- A child's thumb works the toy's power switch through the chest with this part.
- Datum: the slide switch's front face, measured outward.
- The switch lever is 3 × 4 mm, stands 3 mm out and travels 4 mm along its 4 mm side. The switch has its own end stops.
- The chest wall lies from 5.7 to 7.4 mm at the slot's middle. Its slot is 4.8 mm wide, with end centres 4.6 mm apart along the travel. Toward both ends of the travel the wall's inner face curves in: beside the upper rail, 5.2 mm from the middle, it lies at about 4.2 mm.
- Two rails behind the wall, 5.8 mm apart at the switch's face, run along the travel.
- It goes in from behind before the switch does, and must not come out through the slot.
- It is seen from outside, beside silver surfaces.
- 100,000 a year.

The part has to turn a thumb's push into lever travel without loading the switch sideways. I make it as one ABS moulding, sprayed silver with the sliding faces masked.

A round stem of 4.4 mm passes the slot and stands about 3 mm proud. It could move 5 mm in the slot, so the switch's stops end the 4 mm travel, not the chest.

Behind the wall the stem grows into a block of 5.4 × 6.6 mm. That is wider than the slot, so the knob cannot be pulled out, and it runs between the rails with about 0.2 mm a side, so it does not twist. Its front face lies 4.3 mm out from the switch, however, so at each end of the travel a square upper corner would run about 0.1 mm into the curved wall, and the knob can back away only 0.2 mm before it meets the switch. The front edges at both ends of the block therefore have a bevel of 0.8 mm at 45°. The front face then ends 4.4 mm from the slot's middle, where the wall lies at about 4.5 mm, and clears it by 0.2 mm. A pocket of 3.6 × 4.2 mm takes the lever with 0.1 mm a side along the travel and 0.3 mm across it. With 0.1 mm across it too, which is less than the 0.2 mm at the rails, a sideways push would reach the lever before the rails take it. The wider pocket leaves walls of 0.9 mm.

A 1.8 mm core runs up the stem and leaves a wall of about 1.3 mm, which avoids a sink mark on the visible end.

CAD program (build123d, mm):

```python
"""Switch knob. X points up the chest, Y along the travel and Z inward.

The switch's front face, from which the brief measures outward, lies at Z = 7.6.
"""

import math
from build123d import *

DRAFT = 1  # degrees
SLOPE = math.tan(math.radians(DRAFT))
SWITCH_Z = 15.6
SWITCH_SIZE = (6.9, 12.7, 8)
KNOB_D = 4.4
END_BEVEL = [(2.33, 3.2), (3.43, 3.2), (3.43, 4.3)]  # y and z: takes 0.8 off the block's front edge, which clears the chest's curved wall


def inset(points, by):
    """The outline moved inward."""
    turn = math.copysign(1, sum(a[0] * b[1] - a[1] * b[0] for a, b in zip(points, [*points[1:], points[0]])))
    out = []
    for a, b, c in zip([points[-1], *points[:-1]], points, [*points[1:], points[0]]):
        u, v = (Vector(b) - Vector(a)).normalized(), (Vector(c) - Vector(b)).normalized()
        out.append(tuple(Vector(b) + Vector(-u.Y - v.Y, u.X + v.X) * (turn * by / (1 + u.dot(v))))[:2])
    return out


def outline(points, z=0.0, corners=None):
    """A closed wire at height z: a polygon, or splines from corner to corner (by their numbers; none: one smooth curve)."""
    at = [Vector(x, y, z) for x, y in points]
    if corners is None:
        return Wire.make_polygon(at)
    if not corners:
        return Wire([Edge.make_spline(at, periodic=True, parameters=list(range(len(at) + 1)))])
    runs = [(at + at)[a:b + 1] for a, b in zip(corners, [*corners[1:], corners[0] + len(at)])]
    return Wire([Edge.make_line(*run) if len(run) == 2 else Edge.make_spline(run, parameters=list(range(len(run)))) for run in runs])


def prism(points, z0, z1, slope=SLOPE, corners=None):
    """The outline at z0, drawn to z1 with draft."""
    return Solid.make_loft([outline(points, z0, corners), outline(inset(points, slope * abs(z1 - z0)), z1, corners)], ruled=True)


def block(x0, x1, y0, y1, z0, z1, slope=SLOPE):
    """A box that narrows from z0 to z1."""
    if not slope:
        return Solid.make_box(abs(x1 - x0), abs(y1 - y0), abs(z1 - z0), Plane((min(x0, x1), min(y0, y1), min(z0, z1))))
    return prism([(x0, y0), (x1, y0), (x1, y1), (x0, y1)], z0, z1, slope)


def post(at, d, z0, z1, slope=SLOPE):
    """A boss or a core pin, d across at z0, that narrows toward z1."""
    base, length = Plane((*at, z0), x_dir=(0.6, 0.8, 0), z_dir=(0, 0, z1 - z0)), abs(z1 - z0)
    return Solid.make_cone(d / 2, d / 2 - slope * length, length, base) if slope else Solid.make_cylinder(d / 2, length, base)


def turned(profile):
    """A solid of revolution about Z from its profile (radius, z)."""
    with BuildPart() as part:
        with BuildSketch(Plane.XZ):
            with BuildLine():
                Polyline(*profile, close=True)
            make_face()
        revolve(axis=Axis.Z)
    return part.part.solid()


lever = SWITCH_Z - SWITCH_SIZE[2]
with BuildPart() as knob:
    add(turned([(0, -3), (KNOB_D / 2 - 0.7, -3), (KNOB_D / 2 - 0.15, -2.4), (KNOB_D / 2, 3.5), (0, 3.5)]))
    add(block(-2.7, 2.7, -3.3, 3.3, lever - 0.2, 3.3))
    add([Plane.YZ * prism([(s * y, z) for y, z in END_BEVEL], -3, 3, 0) for s in (-1, 1)], mode=Mode.SUBTRACT)
    # The pocket is looser across the travel than the rails, which therefore take a sideways push
    add([block(-1.8, 1.8, -2.1, 2.1, lever - 3.2, lever, 0), post((0, 0), 1.8, lever, -1.4)], mode=Mode.SUBTRACT)

result = knob.part
```
